- The front of a feed mixing tub, with the doorway that the feed leaves by.
- Datum: the auger's axis at the floor's upper face.
- It closes the gap between two flat side walls, inner faces 570 mm either side. Their front edges start 20 mm ahead of the datum and lean forward by 16 degrees. The tub is 1,330 mm high, with a level floor and a level rim.
- The auger sweeps a radius of 545 mm at the floor, and less above.
- Doorway: 440 mm wide, 380 high, measured up the wall in the middle, with no sill that could hold feed back.
- Two door guides bolt on outside, 26.6 degrees either side of the middle, each with five M8 bolts 190 mm apart. The lowest is 57 mm above the floor, measured up the wall at that place.
- A 3 kN door actuator hangs on lugs welded outside, near the top.
- Silage acid, abrasion. 100 a year.

The wall has to be round for the auger and lean with the side walls. A cone would do, but it needs skilled rolling. A half cylinder tilted by 16 degrees touches both sides along straight lines and comes off plain rolls, so I use that, with an outside radius of 574 mm.

Its top and bottom are cut on the slant, so both lie level once the wall leans. All of it, doorway and bolt holes included, is laser cut in the flat sheet before rolling.

The material is 4 mm 304. Feed pressure hardly loads a round wall: 0.005 MPa x 572 / 4 is under 1 MPa. The thickness is there for wear and for the pull of the actuator's lugs.

The doorway runs out through the bottom edge, so the floor itself is the sill. Its upper corners have 20 mm radii, because a sharp corner would start a crack. The ten guide holes are 9 mm.

The model, in CadQuery:

```python
"""Front wall. The origin lies at the floor's upper face, 20 ahead of the auger's axis; z runs up along the wall, 16 degrees forward of plumb, and x points ahead and down."""

import math
import cadquery as cq

TUB_H = 1330
TUB_R = 570
TUB_T = 4
TUB_LEAN = 16
DOORWAY = (440, 380)
GUIDE_TURN = 26.6
GUIDE_L = 840
GUIDE_PITCH = 190
CLEAR = {8: 9}
TUB_OUT = TUB_R + TUB_T
SILL = TUB_OUT * math.tan(math.radians(TUB_LEAN))  # how far up its own axis the front wall meets the floor
GUIDE_BOLT_Z = [SILL + GUIDE_L / 2 + k * GUIDE_PITCH for k in range(-2, 3)]


def cos(a):
    return math.cos(math.radians(a))


def sin(a):
    return math.sin(math.radians(a))


def tan(a):
    return math.tan(math.radians(a))


def tub_wall():
    """Sheet rolled about z, 90 degrees each way from x. Its edges are square to it; side_view is its outline seen along y."""
    x = TUB_OUT + 10
    top, slope = TUB_H / cos(TUB_LEAN), tan(TUB_LEAN) * TUB_R / TUB_OUT
    side_view = [(-10, -10 * tan(TUB_LEAN)), (x, x * tan(TUB_LEAN)), (x, top + x * slope), (-10, top - 10 * slope)]
    drum = (
        cq.Workplane("XY", origin=(0, 0, -20))
        .moveTo(0, -TUB_OUT)
        .threePointArc((TUB_OUT, 0), (0, TUB_OUT))
        .close()
        .extrude(top + x * slope + 40)
    )
    outside = (
        drum.intersect(cq.Workplane("XZ").polyline(side_view).close().extrude(2 * TUB_R, both=True))
        .faces("%CYLINDER")
        .val()
    )
    return cq.Workplane(obj=outside.thicken(-TUB_T))


half, height = math.degrees(math.asin(DOORWAY[0] / 2 / TUB_R)), DOORWAY[1]
reach = TUB_OUT + 10
doorway = (
    cq.Workplane("XY")
    .polyline([(0, 0), (reach, -reach * tan(half)), (reach, reach * tan(half))])
    .close()
    .extrude(SILL + height)
)

wall = tub_wall().cut(doorway)
wall = (
    wall.edges()
    .filter(
        lambda e: e.geomType() == "LINE"
        and e.Length() < 2 * TUB_T
        and abs(e.Center().z - SILL - height) < 0.1
        and e.Center().x > TUB_R / 2
    )
    .fillet(20)
)

for turn in (-GUIDE_TURN, GUIDE_TURN):
    # z points out of the wall and y up
    plane = cq.Plane(origin=(0, 0, 0), xDir=(-sin(turn), cos(turn), 0), normal=(cos(turn), sin(turn), 0))
    wall = wall.cut(
        cq.Workplane(plane)
        .workplane(offset=TUB_R - 1)
        .pushPoints([(0, z) for z in GUIDE_BOLT_Z])
        .circle(CLEAR[8] / 2)
        .extrude(TUB_T + 2)
    )

result = wall
```
